A router's ram, 200 mm wide, carries its spindle cable down its front, about 50 mm ahead of the tube, and this needs a removable cover against chips and knocks, 20 a year. Measured up from the ram's lower end, the cover starts at 380 mm and ends at 1925 mm, which is 320 mm above the tube, to hide most of the motor from the front as well; M5 threads wait in both sides of the tube, 27 mm behind its front face, at 525, 1025 and 1525 mm. Air cylinders and their brackets leave 112 mm on either side of the ram's middle, and the frame leaves 170 mm ahead of it. Separate lids close the two ends, and everything is powder-coated.

A long, light cover with no load is a job for folded sheet: DC01, 1.5 mm thick and 1545 mm long, laser-cut and bent on a brake, so 20 a year need no tool.

The section is a three-sided box that opens to the rear. It stands 118 mm ahead of the ram, which leaves room to lay the cable in with its plug on. Its sides overlap the tube by 42 mm and take three M5 screws each.

Inside, it is 202.2 mm wide, which leaves 1.1 mm on each side of the tube. Of this, 0.3 mm is for the coats on cover and ram; without it the cover would scrape as it slips on. The other 0.8 mm is for the tube itself, which may come from the mill up to 1.6 mm over its 200 mm; a cover with room for the coats alone, 200.6 mm inside, would then be 1 mm too narrow, even before the coats. So one size fits every ram. On a tube that is 1.6 mm under size the sides stand 1.9 mm off, and the screws draw the thin sheet in where they sit; between them, as they are 500 mm apart, and beside the lower lid, which holds the sides apart, a slit of up to that width may stay. The lids' designer is asked to make them 202 mm wide, 0.2 mm narrower than the cover's inside. The two front corners are cut off by 25 mm, so four 45° bends stiffen the long front and narrow its flat to about 154 mm. With screw heads, it stays some 6.6 mm clear of the cylinders' brackets.

The part in FreeCAD (millimetres):

```python
"""Ram cover, upright along z, its front toward -y. z = 0 is the middle of its length, 1152.5 above the ram's lower end; y = 0 is its rear edges, 42 behind the tube's front face.
The RAM_COVER heights and depths below are the whole machine's, where the ram's lower end is at z = 2575 and the tube's front face at y = 1918."""

import math
import FreeCAD as App
import Part
from FreeCAD import Vector

SIDES = (-1, 1)  # left, right
CLEARANCE = {3: 3.4, 4: 4.5, 5: 5.5, 6: 6.6, 8: 9, 10: 11, 12: 13, 14: 15, 16: 17.5}
SHEET = 1.5
COVER_PLAY = 0.3  # a side, between a welded cover and what it slips over: room for both coats
RAM_COVER_PLAY = COVER_PLAY + 0.8  # a side: the ram's tube may come from the mill 1.6 over its width
RAM_W = 200
RAM_COVER_Y0, RAM_COVER_Y1, RAM_COVER_Z0, RAM_COVER_Z1, RAM_COVER_CHAMFER = 1800, 1960, 2955, 4500, 25
RAM_COVER_SCREW, RAM_COVER_SCREW_Y, RAM_COVER_SCREW_ZS = 5, 1945, (3100, 3600, 4100)


def bevelled(w, depth, chamfer):
    """Three sides of a box that opens to +y, its two corners cut off."""
    return [(-w / 2, 0), (-w / 2, chamfer - depth), (chamfer - w / 2, -depth), (w / 2 - chamfer, -depth), (w / 2, chamfer - depth), (w / 2, 0)]


RAM_COVER_Z = (RAM_COVER_Z0 + RAM_COVER_Z1) / 2
LENGTH = RAM_COVER_Z1 - RAM_COVER_Z0
WIDTH = RAM_W + 2 * RAM_COVER_PLAY + SHEET  # of the sheet's middle line
DEPTH = RAM_COVER_Y1 - RAM_COVER_Y0 - SHEET / 2


def block(offset):
    """A solid block bounded by the sheet's middle line moved outward by offset, its bends rounded."""
    line = bevelled(WIDTH + 2 * offset, DEPTH + offset, RAM_COVER_CHAMFER + (2 - math.sqrt(2)) * offset)
    points = [Vector(x, y, -LENGTH / 2) for x, y in line]
    solid = Part.Face(Part.makePolygon(points + points[:1])).extrude(Vector(0, 0, LENGTH))
    bends = [e for e in solid.Edges if abs(e.Length - LENGTH) < 1e-3 and e.CenterOfMass.y < -1]
    return solid.makeFillet(1.5 * SHEET + offset, bends)


cover = block(SHEET / 2).cut(block(-SHEET / 2))

holes = [
    Part.makeCylinder(
        CLEARANCE[RAM_COVER_SCREW] / 2,
        SHEET,
        Vector(s * (RAM_W / 2 + RAM_COVER_PLAY + SHEET), RAM_COVER_SCREW_Y - RAM_COVER_Y1, z - RAM_COVER_Z),
        Vector(-s, 0, 0),
    )
    for s in SIDES
    for z in RAM_COVER_SCREW_ZS
]

result = cover.cut(holes)
Part.show(result)
```
